This link joins pelvis and thigh at the front of an artificial hip, works a damper and stops the hip in extension. Its three joints are bought spherical bearings. From the lower one (8 mm bore, 16 mm outside, ring 5 mm wide) the upper one (10, 19 and 6 mm) lies 27 mm back and 64.8 mm up, and the damper's (8, 16 and 5 mm) lies 21 mm back, 6 mm up and 0.6 mm to the inner side. The link tilts sideways as it moves, within forks 18 mm wide, or 16 mm at the damper. The damper pulls with 3.8 kN. In stance a flat pad, 19.5 × 12 mm, presses down with 1.2 kN on a level 5.5 mm below the upper joint's centre, from 16.5 to 36 mm behind it. The link is in plain view and rubs on clothes. Make 200 a year.

All three joints lie nearly in one plane, so the link is a flat plate, 12 mm thick. That leaves 3 mm each side in the 18 mm forks for the sideways tilt.

Each bearing ring is pressed in from the same face against a lip. The damper's seat is 0.6 mm deeper, which puts its ball off the middle as asked. The eyes keep 3.5 mm of wall round the rings.

The damper's pull acts up to 22 mm from the lower joint: 83 N·m, balanced by 1.2 kN across the upper one, 70 mm away. At the waist, 17.7 mm wide and about 37 mm from that joint, bending is 44 N·m / 568 mm³ = 77 MPa with the edges rounded. Titanium grade 5 has a large reserve for a stumble, and polished it has no paint to wear off.

A tail runs back under the pad. It is milled flat after the edges are rounded by 3 mm, so the pad bears on the full 12 mm. The outline is milled from plate on a carrier.

The model, in CadQuery:

```python
"""Front link."""

import math
import cadquery as cq

SEAT = 0.04
LEAD_IN = 0.3
HIP_TILT, HIP_KINK = 9, 50  # the upper hinge's tilt gives 5 degrees of outward rotation at 30 of flexion and 6 at 37
LOWER_HINGE, LOWER_BALL, ROD_HEAD = (19, -112), (57, -70), (36, -64)  # the damper's lever is 38 mm in stance and 9.5 at heel strike
GE10, GE8 = dict(outside=19, ring=6, eye=13), dict(outside=16, ring=5, eye=11.5)  # spherical bearings to ISO 12240-1, with the radius of their eyes
LINK_T, LINK_EDGE = 12, 3
STOP_DROP = 5.5
STOP_REACH = (16.5, 36)
PLATE_LEAN = 22
UPPER_BALL = (30, 6)


def turn(axis, degrees):
    return cq.Location((0, 0, 0), axis, degrees)


def point(frame):
    return cq.Vector(*frame.toTuple()[0])


X, Y = (1, 0, 0), (0, 1, 0)

# The centres of the balls, from the hip
REAR_LEAN = math.degrees(math.atan2(LOWER_HINGE[0], -LOWER_HINGE[1]))
REAR_LINK = turn(Y, -REAR_LEAN)
UPPER_HINGE_IN_LINK = cq.Location((0, -HIP_KINK * math.tan(math.radians(HIP_TILT)), 0)) * turn(X, HIP_TILT)
BRACKET = REAR_LINK * UPPER_HINGE_IN_LINK * turn(Y, REAR_LEAN + PLATE_LEAN)
UPPER_BALL_AT = point(BRACKET * cq.Location((UPPER_BALL[0], 0, UPPER_BALL[1])))
LOWER_BALL_AT = cq.Vector(LOWER_BALL[0], 0, LOWER_BALL[1])
CLEVIS = cq.Vector(ROD_HEAD[0], 0, ROD_HEAD[1])
BALLS = [(UPPER_BALL_AT, GE10), (LOWER_BALL_AT, GE8), (CLEVIS, GE8)]

# The link stands on its lower ball, with the upper ball in its XZ plane
LINK_RISE = UPPER_BALL_AT - LOWER_BALL_AT
LINK_LEAN = math.degrees(math.atan2(LINK_RISE.y, LINK_RISE.z))
LINK_EYES = [point(turn(X, LINK_LEAN) * cq.Location((place - LOWER_BALL_AT).toTuple())) for place, _ in BALLS]


def belt(workplane, circles):
    """A wire that runs counter-clockwise round circles (x, y, r), as a belt does; a negative r is a hollow."""
    headings = [
        math.atan2(yb - ya, xb - xa) - math.acos((ra - rb) / math.hypot(xb - xa, yb - ya))
        for (xa, ya, ra), (xb, yb, rb) in zip(circles, circles[1:] + circles[:1])
    ]

    def on(k, angle):
        x, y, r = circles[k]
        return x + r * math.cos(angle), y + r * math.sin(angle)

    wire = workplane.moveTo(*on(-1, headings[-1]))
    for k, (_, _, r) in enumerate(circles):
        start = headings[k - 1]
        sweep = math.copysign((math.copysign(1, r) * (headings[k] - start)) % math.tau, r)
        wire = wire.lineTo(*on(k, start)).threePointArc(on(k, start + sweep / 2), on(k, headings[k]))
    return wire.close()


def front_link_outline():
    """Its tail stands higher by the radius of its edges, and is then cut flat."""
    (x, _, z), _, (lug_x, _, lug_z) = [eye.toTuple() for eye in LINK_EYES]
    top = z - STOP_DROP + LINK_EDGE
    return [
        (0, 0, GE8["eye"]),
        (34, 50.5, -49),
        (x, z, GE10["eye"]),
        (x - GE10["eye"] - 3.4, top + 3.3, -3.3),
        (x - STOP_REACH[1] + 3.5, top - 4.5, 4.5),
        (x - 14, z - 23, -8),
        (lug_x - 16, lug_z + 15.5, -10),
        (lug_x, lug_z, GE8["eye"]),
        (lug_x + 7.7, lug_z - 12.8, -3.3),
    ]


def stop_flat():
    """What is cut from the tail, so that it meets the stop pad with its whole width."""
    x0, x1 = -STOP_REACH[1] - 10, -GE10["eye"] - 0.4
    return (
        cq.Workplane("XY")
        .box(x1 - x0, 2 * LINK_T, 12)
        .edges("|Y")
        .fillet(3.25)
        .translate((LINK_EYES[0].x + (x0 + x1) / 2, 0, LINK_EYES[0].z - STOP_DROP + 6))
    )


def bearing_hole(eye, bearing):
    """A seat with a flat floor and a chamfered mouth, and a smaller hole through the rest of the link."""
    seat_r = (bearing["outside"] - SEAT) / 2
    through_r = (bearing["outside"] - 1.5) / 2
    depth = (LINK_T + bearing["ring"]) / 2 + eye.y
    return (
        cq.Workplane("XY", origin=(eye.x, -LINK_T / 2, eye.z))
        .polyline([
            (0, 0),
            (seat_r + LEAD_IN, 0),
            (seat_r, LEAD_IN),
            (seat_r, depth),
            (through_r, depth),
            (through_r, LINK_T + 1),
            (0, LINK_T + 1),
        ])
        .close()
        .revolve(360, (0, 0, 0), (0, 1, 0))
    )


link = (
    belt(cq.Workplane("XZ", origin=(0, LINK_T / 2, 0)), front_link_outline())
    .extrude(LINK_T)
    .faces("|Y")
    .edges()
    .fillet(LINK_EDGE)
    .cut(stop_flat())
)
for eye, (_, bearing) in zip(LINK_EYES, BALLS):
    link = link.cut(bearing_hole(eye, bearing))

result = link
```
